House a circuit board that reads a robot's five motor-angle sensors. The box sits on the robot's column and moves with it.

Datum is the middle of the box's back. The column offers a milled seat with four M6 threads at ±35 and ±62 mm, for screws with bonded sealing washers under their heads. The seat is sunk 6 mm and measures 156 × 206 mm; keep the box within it. The board is 128 × 104 mm. Its M3 holes lie at ±58 mm across, and at 8 and 76 mm along, from datum. Six screened cable glands, M12 × 1.5 with 15 mm hexagons, enter at the end away from the board. Their screens must be earthed through the box. A stiff 5 mm steel lid closes the front on 3 mm foam, squeezed to 2, with four M4 screws.

Surroundings: bag dust and hosing, IP65. Fitters open it to change the board. 500 a year.

Metal is wanted for the screens, and the posts, pads and corner bosses inside suit a casting. A356 in sand, cast open side down over one core, fits 500 a year.

The box is 150 × 198 × 52 mm with 5 mm walls, which lean 1.5° to leave the mould. Its floor is 6 mm, with pads machined to 8 mm for the mounting screws. Four posts carry the board at 16 mm, clear of those pads. The board's edge stays over 70 mm from the gland wall, which leaves room to bend the leads.

The corners are thickened inward for the lid's M4 threads, so these stay blind and outside the foam's inner edge. Back, rim and gland wall are milled flat, because each carries a seal or a seat. The glands are 20 mm apart, which leaves 2.7 mm between hexagons even corner to corner. Facing leaves about 3.8 mm of wall there, or two and a half turns of thread: enough for a gland, but not to be overtightened.

The model, in build123d:

```python
"""Resolver box."""

import math
from collections import namedtuple
from build123d import *

def facing(origin, normal, x_dir=None):
    """A plane that looks along normal."""
    return Plane(origin, x_dir or ((0, 1, 0) if abs(normal[0]) > 1e-6 else (1, 0, 0)), normal)


def grid(xs, ys):
    return [(x, y) for x in xs for y in ys]


def both(*values):
    return [side * v for v in values for side in (-1, 1)]


UP = (0, 0, 1)
NEAR = (0, -1, 0)
DRAFT = 1.5
PITCH = {3: 0.5, 4: 0.7, 5: 0.8, 6: 1, 8: 1.25, 10: 1.5, 12: 1.75, 16: 2, 20: 2.5, 24: 3}
CLEAR = {3: 3.4, 4: 4.5, 5: 5.5, 6: 6.6, 8: 9, 10: 11, 12: 13.5, 16: 17.5, 20: 22, 24: 25}
RDC, RDC_WALL, RDC_FLOOR, RDC_LID_SCREWS, RDC_SCREWS = (150, 200, 52), 5, 8, grid(both(67), both(92)), grid(both(35), both(62))
BOARD_AT = (0, 30, 16)
BOARD_SCREWS = grid(both(58), (-22, 46))
GLAND_X, GLAND_Z = [-50, -30, -10, 10, 30, 50], 24
Drilled = namedtuple("Drilled", "at way d depth tap tap_depth pitch ream")
Seat = namedtuple("Seat", "plane d inner height lead")  # a round machined recess: its floor, diameter, the opening in it, its height and lead-in


def holes(plane, spots, d, depth, ream=False):
    """Holes into the face on plane."""
    return [Drilled(plane.from_local_coords((*spot, 0)), -plane.z_dir, d, depth, 0, 0, 0, ream) for spot in spots]


def tapped(plane, spots, m, length, pitch=None, through=False):
    """Tapped holes; blind ones are drilled three pitches deeper than the thread."""
    pitch = pitch or PITCH[m]
    return [h._replace(tap=m, tap_depth=length, pitch=pitch) for h in holes(plane, spots, round(m - pitch + 0.01, 1), length + (0 if through else 3 * pitch))]


def flipped(plane, z=0):
    """The plane at height z over plane, looking the other way."""
    return Plane(plane.offset(z).origin, plane.x_dir, -plane.z_dir)


def spun(plane, angle, x=0, y=0):
    """The plane moved to (x, y) in itself and turned about its normal."""
    return Plane(plane.location * Pos(x, y) * Rot(0, 0, angle))


def rectangle(width, height, radius=0, x=0, y=0):
    return [(x + i * width / 2, y + j * height / 2, radius) for i, j in ((-1, -1), (1, -1), (1, 1), (-1, 1))]


def outline(corners):
    """A closed wire through corners (x, y) or (x, y, radius)."""
    points, arcs = [Vector(*c[:2]) for c in corners], []
    for k, corner in enumerate(corners):
        here, radius = points[k], corner[2] if len(corner) > 2 else 0
        back, on = (points[k - 1] - here).normalized(), (points[(k + 1) % len(points)] - here).normalized()
        half = math.radians(back.get_angle(on)) / 2
        leg = radius / math.tan(half)
        arcs.append((here + back * leg, here + (back + on).normalized() * (radius / math.sin(half) - radius), here + on * leg) if radius else (here,))
    edges = []
    for arc, following in zip(arcs, arcs[1:] + arcs[:1]):
        edges += [Edge.make_three_point_arc(*arc)] if len(arc) > 1 else []
        edges += [Edge.make_line(arc[-1], following[0])] if (arc[-1] - following[0]).length > 1e-6 else []
    return Wire(edges)


def sketch(corners, plane=Plane.XY):
    face = Face(outline(corners))
    return plane.location * (face if face.normal_at().Z > 0 else -face)


def prism(corners, plane, height, mode=Mode.ADD):
    return extrude(sketch(corners, plane), height, dir=plane.z_dir, mode=mode)


def spindle(profile, plane=Plane.XY):
    """The solid that a profile of corners (r, z) sweeps about the normal of plane."""
    return plane.location * Solid.revolve(sketch(profile, Plane.XZ), 360, Axis.Z)


def drill(table):
    """Takes a table of holes out of the part in hand."""
    bits = []
    for h in table:
        thread = [(h.tap / 2, -1), (h.tap / 2, h.tap_depth), (h.d / 2, h.tap_depth)] if h.tap else [(h.d / 2, -1)]
        floor = [(h.d / 2, h.depth)] if h.depth > h.tap_depth else []
        bits.append(spindle([(0, -1), *thread, *floor, (0, h.depth + 0.3 * h.d)], Plane(h.at, z_dir=h.way)))
    add(bits, mode=Mode.SUBTRACT)


def machine(seats):
    """Takes round seats out of the part in hand, each with its lead-in chamfer."""
    cuts = []
    for s in seats:
        r = s.d / 2
        mouth = [(r, s.height - s.lead), (r + s.lead + 0.5, s.height + 0.5)] if s.lead else [(r, s.height + 0.5)]
        cuts.append(spindle([(0, 0), (r, 0), *mouth, (0, s.height + 0.5)], s.plane))
    add(cuts, mode=Mode.SUBTRACT)


def drafted(corners, plane, above, below=0, edge=4):
    """A pad that leans in from its outline on the parting plane, to one side or both, with rounded edges."""
    with BuildPart() as pad:
        for height, way in ((above, 1), (below, -1)):
            if height:
                face = sketch(corners, plane)
                extrude(face if way > 0 else -face, height, taper=DRAFT)
                if edge:
                    fillet(pad.faces().sort_by(Axis(plane.origin, plane.z_dir * way))[-1].edges(), edge)
    return pad.part


def face_off(flats, depth=12):
    """Takes the stock off flat faces of the part in hand: plane, width, height."""
    for plane, width, height in flats:
        prism(rectangle(width, height, 10), plane, depth, Mode.SUBTRACT)


GLAND_WALL = facing((0, -RDC[1] / 2 + 2, GLAND_Z), NEAR)


def resolver_room_corners():
    w, l = RDC[0] / 2 - RDC_WALL, RDC[1] / 2 - RDC_WALL
    return [(x * i, y * j, r) for i, j in ((1, 1), (-1, 1), (-1, -1), (1, -1)) for x, y, r in ((w, l - 10, 4.5), (w - 10, l - 10, 4.5), (w - 10, l, 4.5))[::i * j]]


def resolver_box_room():
    return drafted(resolver_room_corners(), Plane.XY.offset(RDC[2] + 2), 0, RDC[2] + 4 - RDC_FLOOR, edge=2.5)


def resolver_box_casting():
    """Open toward +z, parted at its rim, with stock on the rim and on the pads inside"""
    (width, length, height), rim = RDC, Plane.XY.offset(RDC[2] + 2)
    with BuildPart() as box:
        add(drafted(rectangle(width, length, 8), rim, 0, height + 4, edge=3))
        add(resolver_box_room(), mode=Mode.SUBTRACT)
        for spots, r, top in ((RDC_SCREWS, 8, RDC_FLOOR + 2), (BOARD_POSTS, 4.5, BOARD_AT[2] + 2)):
            add([spindle([(0, 0), (r + 0.6, 0), (r, top), (0, top)], spun(Plane.XY, 0, *spot)) for spot in spots])
    return box.part


BOARD_POSTS = [(x + BOARD_AT[0], y + BOARD_AT[1]) for x, y in BOARD_SCREWS]


def resolver_box_seats():
    return [Seat(facing((*spot, z), UP), d, 0, 2, 0) for spots, z, d in ((RDC_SCREWS, RDC_FLOOR, 18), (BOARD_POSTS, BOARD_AT[2], 12)) for spot in spots]


def resolver_box_holes():
    return (tapped(Plane.XY.offset(RDC[2]), RDC_LID_SCREWS, 4, 12) + tapped(Plane.XY.offset(BOARD_AT[2]), BOARD_POSTS, 3, 8)
            + holes(Plane.XY.offset(RDC_FLOOR), RDC_SCREWS, CLEAR[6], RDC_FLOOR) + tapped(GLAND_WALL, grid(GLAND_X, [0]), 12, 6, 1.5, through=True))


with BuildPart() as box:
    add(resolver_box_casting())
    face_off([(Plane.XY.offset(RDC[2]), 200, 250), (flipped(Plane.XY), 200, 250), (GLAND_WALL, 200, 100)])
    machine(resolver_box_seats())
    drill(resolver_box_holes())

result = box.part
```
